A stamp's ink felt, 33.4 × 8 × 5 mm, needs a holder that the user can take out with clean fingers and put back only one way round. From the top of the carrier's 1.2 mm floor, on the type's centreline (y back, z up, in mm), the type rests at z 10.8 and must sink 0.9 into the felt; the carrier's arms are 40.4 apart, and its floor is open to the back, with barbs 28.2 apart facing forward at y −0.5, a recess 29.4 wide in front of them, two tongues ending at y −2.4 from x 4.1 to 12.5 on each side, and a slot 8.2 wide between them to y −6.7. The carrier swings about y −17.5, z 10.3, and everything below must stay within 27.8 of that axis; the ink is oil-based, and 20,000 are needed a year.

Hooks that bend at every change of pad, and oil-based ink, both point to polypropylene, moulded in one piece.

For 0.9 mm of squeeze the felt's top must stand at z 11.7, so the well's floor is at 6.7. The well is 32.6 × 7.2 mm, 0.8 mm under the felt each way, so friction holds the pad. It has no opening below, which keeps ink off the fingers.

Two hooks, 1.3 mm thick, hang from the well's underside and snap in front of the barbs. They bend 0.5 mm at the top edge of the carrier's floor, 5.2 mm below their root, a strain of 1.5 × 1.3 × 0.5 / 5.2² = 3.6 %, brief enough for this plastic. Pinched together, they pass the barbs again. A cross wall 21 mm wide stops on the tongues and serves as a grip. With the holder turned round, this wall meets the tongues before the hooks can snap, so it goes in only one way round. An 8 mm toe slips under the floor in front of the slot and holds the holder down. The hooks' lower ends stay about 27.4 mm from the swing axis.

CAD program (FreeCAD, mm):

```python
"""Pad holder. The top of the carrier's floor is at z 18.7, the type's centreline at y 4.5."""

import math

import FreeCAD as App
import Part
from FreeCAD import Vector

DRAFT = 0.6
AXIS_Y, AXIS_Z = 4.5, 45
TYPE_R = 15.5
CARRIER_T = 1.2
CARRIER_Z = 17.5
CARRIER_Y = (-13.5, 7)
HOLDER_X, HOLDER_BACK, HOLDER_STEP, HOLDER_TOP, HOLDER_WALL = 18.6, 10, 26.3, 28, 1.5
PAD_L, PAD_W, PAD_T, PAD_SQUEEZE = 33.4, 8, 5, 0.9  # play in the linkage that swings the carrier takes 0.3 of the squeeze
PAD_GRIP = 0.8  # the felt is so much longer and wider than its pocket
HOOK_X, HOOK_T, HOOK_Y, HOOK_TIP, GRIP_W, GRIP_Y = 14, 1.3, (-1, 4), 7.5, 21, (2.1, 4)
TOE_W = 8
TOE_Y = (-4.5, -2)
TOE_T = 1.4
FLOOR_Z = CARRIER_Z + CARRIER_T
PAD_Z = AXIS_Z - TYPE_R + PAD_SQUEEZE - PAD_T


def between(x, y, z, height, taper):
    """A tapered block on a rectangle from x[0] to x[1] and y[0] to y[1]."""
    inset = abs(height) * math.tan(math.radians(taper))
    wires = []
    for level, d in ((z, 0), (z + height, inset)):
        corners = [
            Vector(x[0] + d, y[0] + d, level),
            Vector(x[1] - d, y[0] + d, level),
            Vector(x[1] - d, y[1] - d, level),
            Vector(x[0] + d, y[1] - d, level),
        ]
        wires.append(Part.makePolygon(corners + corners[:1]))
    return Part.makeLoft(wires, True, True)


def outline(length, width, radius, y, z):
    """A rectangle with rounded corners, centred on x 0 and y."""
    cx, cy = length / 2 - radius, width / 2 - radius
    centres = [(cx, y + cy), (-cx, y + cy), (-cx, y - cy), (cx, y - cy)]
    arcs = [
        Part.makeCircle(radius, Vector(px, py, z), Vector(0, 0, 1), 90 * i, 90 * (i + 1))
        for i, (px, py) in enumerate(centres)
    ]
    edges = []
    for i, arc in enumerate(arcs):
        edges += [Part.makeLine(arcs[i - 1].Vertexes[-1].Point, arc.Vertexes[0].Point), arc]
    return Part.Wire(edges)


def rounded(length, width, radius, y, z, height):
    """A block with rounded corners and a taper of 1 degree."""
    inset = height * math.tan(math.radians(1))
    bottom = outline(length, width, radius, y, z)
    top = outline(length - 2 * inset, width - 2 * inset, radius - inset, y, z + height)
    return Part.makeLoft([bottom, top], True, True)


def fillet_top(block, radius):
    """The block with its top edges rounded."""
    top = max(block.Faces, key=lambda face: face.CenterOfMass.z)
    return block.makeFillet(radius, top.Edges)


def across(points, reach):
    """A block on a profile of (y, z) points, from x -reach to x reach."""
    corners = [Vector(-reach, y, z) for y, z in points]
    return Part.Face(Part.makePolygon(corners + corners[:1])).extrude(Vector(2 * reach, 0, 0))


TOE_Z = CARRIER_Z - 0.1


def toe_window():
    """The room over the toe. It lies in front of the ink well, which stays closed."""
    room = between(
        (-TOE_W / 2 - 0.05, TOE_W / 2 + 0.05), (TOE_Y[0] - 0.05, TOE_Y[1]),
        TOE_Z - 0.5, HOLDER_TOP - TOE_Z + 1, -1,
    )
    toe_top = across(  # the toe's top, with its lead-in
        [(TOE_Y[0] - 1, TOE_Z - 0.9), (TOE_Y[0] + 1, TOE_Z), (0, TOE_Z), (0, TOE_Z - 1)],
        TOE_W,
    )
    return room.cut(toe_top)


front, wall = CARRIER_Y[0] + 0.2, HOLDER_WALL
middle, depth = (front + HOLDER_BACK) / 2, HOLDER_BACK - front

body = fillet_top(
    rounded(2 * HOLDER_X, depth, 1, middle, FLOOR_Z, HOLDER_STEP - FLOOR_Z), 0.6
)
step = rounded(
    2 * HOLDER_X - 2, depth - 1.4, 1.4, middle + 0.4, HOLDER_STEP - 1, HOLDER_TOP - HOLDER_STEP + 1
)
body = body.fuse(fillet_top(step, 1))

# hollow underside
body = body.cut(
    rounded(2 * HOLDER_X - 2 * wall, depth - 2 * wall, 0.8, middle, FLOOR_Z, PAD_Z - wall - FLOOR_Z)
)
body = body.cut(
    between(
        (wall + 0.6 - HOLDER_X, HOLDER_X - wall - 0.6),
        (front + wall + 0.7, AXIS_Y - PAD_W / 2 - wall),
        PAD_Z - wall, HOLDER_TOP - PAD_Z, 3,
    )
)
pocket_l, pocket_w = PAD_L - PAD_GRIP, PAD_W - PAD_GRIP
body = body.cut(
    between(
        (-pocket_l / 2, pocket_l / 2), (AXIS_Y - pocket_w / 2, AXIS_Y + pocket_w / 2),
        PAD_Z, PAD_T, -1,
    )
)

# grip
body = body.fuse(
    between((-GRIP_W / 2, GRIP_W / 2), GRIP_Y, PAD_Z - wall, HOOK_TIP + wall - PAD_Z, DRAFT)
)

# pinched together, they pass the carrier's barbs
hook_side = across(
    [
        (HOOK_Y[0], PAD_Z),
        (HOOK_Y[0], HOOK_TIP + 3),
        (GRIP_Y[0] - 1, HOOK_TIP),
        (HOOK_Y[1], HOOK_TIP),
        (HOOK_Y[1], PAD_Z),
    ],
    HOLDER_X,
)
for x in (-HOOK_X, HOOK_X):
    hook = between(
        (x - HOOK_T / 2, x + HOOK_T / 2), HOOK_Y, PAD_Z - wall, HOOK_TIP + wall - PAD_Z, 0.5
    )
    body = body.fuse(hook.common(hook_side))

# toe under the carrier's floor
body = body.fuse(
    between(
        (-TOE_W / 2, TOE_W / 2), (TOE_Y[0], TOE_Y[1] + wall),
        TOE_Z - TOE_T, HOLDER_TOP - TOE_Z, -DRAFT,
    )
)
result = body.cut(toe_window()).removeSplitter()
Part.show(result)
```
